Three phase conductors at up to 60 V and eight sensor wires pass from a motor up into its drive through a metal opening, and must be kept apart and off the metal; 10,000 units are built a year. With the middle conductor's axis on the drive's floor as datum (x across, y rearward), the conductors are 5 mm round spacers at x = -7.5, 0 and 7.5 mm, from 14.5 mm below the floor, where they stand on tags 5.6 mm wide, to straps 7.5 mm above; the 0.8 mm wires lie side by side at 1 mm pitch, centred at y = 5.1, and their plug, 9 x 2 mm, must pass with them. The opening is centred at y = 1.9 and narrows from 23.4 x 12.6 to 22.6 x 11.6 mm, screw pads 2 mm high flank it, cut back to x = ±11.9 beside the conductors and reaching in to x = ±11.2 only at its corners, and a circuit board 13.5 mm above the floor needs backing near x = 7.5, y = 5.6 when a plug is pushed in.

One moulding does all of it, in PBT-GF30 V0, which insulates and is flame retardant. It has three round ways for the spacers and a flat duct, about 10 x 2.6 mm, for the wires. The ways are narrowest at floor level, 5.14 mm for the spacers and 9.8 x 2.4 mm for the wires and their plug, and widen by 0.55 degrees toward both ends, so core pins can leave both ways.

The body runs from 14.3 mm below the floor to 7.3 mm above. It is 0.2 mm short of the tags and of the straps, so the screws clamp metal on metal and never the plastic. Two ribs, 1.3 mm thick, reach down between the tags.

A 1.2 mm flange rests on the floor before and behind the opening. It is only 20 mm wide, to fit between the screw pads. A post rises to 13.2 mm and stops 0.3 mm under the board, so it carries load only when someone pushes.

CAD program (FreeCAD, mm):

```python
"""Neck bushing. Lines the opening between motor and drive: a bore for each phase's spacer, and a duct for the sensor wires.

Its flange lies on the drive's floor, at z = 0. Here y counts from the motor's front face, so the middle spacer's axis is at y = 100.6.
"""

import math

import FreeCAD as App
import Part
from FreeCAD import Vector

frame = 80
axis_height = frame / 2
housing_end = 94
shield_end = 111
ring_t = 1
phase_pitch, phase_at = 7.5, 100.6
tag_w = 5.6
tag_y = 30.5
tag_top = axis_height + tag_y + ring_t
ribbon_at = 105.7
neck_top = 41
gasket_t = 0.5
keel_t = 2.5
neck_at = (housing_end + shield_end) / 2
spacer_d = 5
spacer_len = 22
spacer_play = 0.3
bushing_wall, bushing_flange, bushing_end_play, duct = 1, (20, 15.6, 1.2), 0.2, (10, 2.6)
board_rest, board_rest_at, board_rest_gap = (4.2, 1.6), (7.5, 106.2), 0.3
drive_z = axis_height + neck_top + gasket_t + keel_t
base_t = 2
board_t = 1.6
board_seat = 3.9
standoff_len = 10
power_z = drive_z + board_seat
power_top = power_z + board_t
control_z = power_top + standoff_len
phase_posts = [(k * phase_pitch, phase_at) for k in (-1, 0, 1)]


def line(a, b):
    return Part.LineSegment(a, b).toShape()


def arc(a, b, c):
    return Part.Arc(a, b, c).toShape()


def rounded_rectangle(at, width, height, radius, z):
    x, y = at
    a, b = width / 2, height / 2
    c, d = a - radius, b - radius
    m = radius * math.sqrt(0.5)

    def p(u, v):
        return Vector(x + u, y + v, z)

    return Part.Wire([
        line(p(-c, -b), p(c, -b)),
        arc(p(c, -b), p(c + m, -d - m), p(a, -d)),
        line(p(a, -d), p(a, d)),
        arc(p(a, d), p(c + m, d + m), p(c, b)),
        line(p(c, b), p(-c, b)),
        arc(p(-c, b), p(-c - m, d + m), p(-a, d)),
        line(p(-a, d), p(-a, -d)),
        arc(p(-a, -d), p(-c - m, -d - m), p(-c, -b)),
    ])


def tapered_block(at, width, height, radius, z, length, taper):
    """A rounded rectangle drawn out from z by a signed length; a positive taper narrows it."""
    inset = abs(length) * math.tan(math.radians(taper))
    return Part.makeLoft([
        rounded_rectangle(at, width, height, radius, z),
        rounded_rectangle(at, width - 2 * inset, height - 2 * inset, radius - inset, z + length),
    ], True, True)


bushing_z = drive_z + base_t

bore = spacer_d + spacer_play
up, down = tag_top + spacer_len - bushing_end_play - bushing_z, bushing_z - tag_top - bushing_end_play
slope = math.tan(math.radians(0.55))
slot_r = (bore + 2 * bushing_wall + 0.2) / 2
duct_at = (0, ribbon_at - 0.5)
duct_w, duct_h = duct[0] + 2 * bushing_wall + 0.4, duct[1] + 2 * bushing_wall + 1.4


def slot(z, inset):
    """Outline around the bores."""
    r = slot_r - inset

    def p(x, y):
        return Vector(x, phase_at + y, z)

    return Part.Wire([
        line(p(-phase_pitch, -r), p(phase_pitch, -r)),
        arc(p(phase_pitch, -r), p(phase_pitch + r, 0), p(phase_pitch, r)),
        line(p(phase_pitch, r), p(-phase_pitch, r)),
        arc(p(-phase_pitch, r), p(-phase_pitch - r, 0), p(-phase_pitch, -r)),
    ])


def plan(z, inset, inner):
    """Outline around the bores and the duct; inner is the radius in its two inside corners."""
    r = slot_r - inset
    a = duct_w / 2 - inset
    top = duct_at[1] + duct_h / 2 - inset
    corner = 1.2 - inset
    shoulder = phase_at + r
    k = 1 - math.sqrt(0.5)

    def p(x, y):
        return Vector(x, y, z)

    return Part.Wire([
        line(p(-phase_pitch, phase_at - r), p(phase_pitch, phase_at - r)),
        arc(p(phase_pitch, phase_at - r), p(phase_pitch + r, phase_at), p(phase_pitch, shoulder)),
        line(p(phase_pitch, shoulder), p(a + inner, shoulder)),
        arc(p(a + inner, shoulder), p(a + k * inner, shoulder + k * inner), p(a, shoulder + inner)),
        line(p(a, shoulder + inner), p(a, top - corner)),
        arc(p(a, top - corner), p(a - k * corner, top - k * corner), p(a - corner, top)),
        line(p(a - corner, top), p(corner - a, top)),
        arc(p(corner - a, top), p(k * corner - a, top - k * corner), p(-a, top - corner)),
        line(p(-a, top - corner), p(-a, shoulder + inner)),
        arc(p(-a, shoulder + inner), p(-a - k * inner, shoulder + k * inner), p(-a - inner, shoulder)),
        line(p(-a - inner, shoulder), p(-phase_pitch, shoulder)),
        arc(p(-phase_pitch, shoulder), p(-phase_pitch - r, phase_at), p(-phase_pitch, phase_at - r)),
    ])


inner_r = 0.01  # the upper part's inside corners start almost sharp and open upward
upper = Part.makeLoft([plan(0, 0, inner_r), plan(up, up * slope, inner_r + up * slope)], True, True)
lower = Part.makeLoft([slot(0, 0), slot(-down, down * slope)], True, True)
lower = lower.fuse(tapered_block(duct_at, duct_w, duct_h, 1.2, 0, -down, 0.55)).removeSplitter()
flange = Part.Face(rounded_rectangle((0, neck_at), *bushing_flange[:2], 2, 0)).extrude(Vector(0, 0, bushing_flange[2]))
bushing = flange.fuse(upper).removeSplitter()
bushing = bushing.fuse(lower).removeSplitter()

# ribs part the tags
ribs = [
    tapered_block((x, phase_at), phase_pitch - tag_w - 0.6, tag_w, 0.4, -down, -3, 3)
    for x in (-phase_pitch / 2, phase_pitch / 2)
]
bushing = bushing.fuse(ribs).removeSplitter()

# a post backs the circuit board when a plug is pushed in, and keeps the board's pins off the spacers' screws
post_z = bushing_flange[2] / 2  # it is rooted inside the flange
post_inset = post_z * slope
post = tapered_block(
    board_rest_at,
    board_rest[0] - 2 * post_inset,
    board_rest[1] - 2 * post_inset,
    0.4 - post_inset,
    post_z,
    control_z - board_rest_gap - bushing_z - post_z,
    0.55,
)
bushing = bushing.fuse(post).removeSplitter()

for way, length in ((1, up), (-1, down)):  # the ways widen toward both ends
    r = bore / 2 - 0.08
    ways = [
        Part.makeCone(r, r + length * slope, length, Vector(x, y, 0), Vector(0, 0, way))
        for x, y in phase_posts
    ]
    ways.append(tapered_block((0, ribbon_at), duct[0] - 0.2, duct[1] - 0.2, 0.2, 0, way * length, -0.55))
    bushing = bushing.cut(ways)

result = bushing.removeSplitter()
Part.show(result)
```
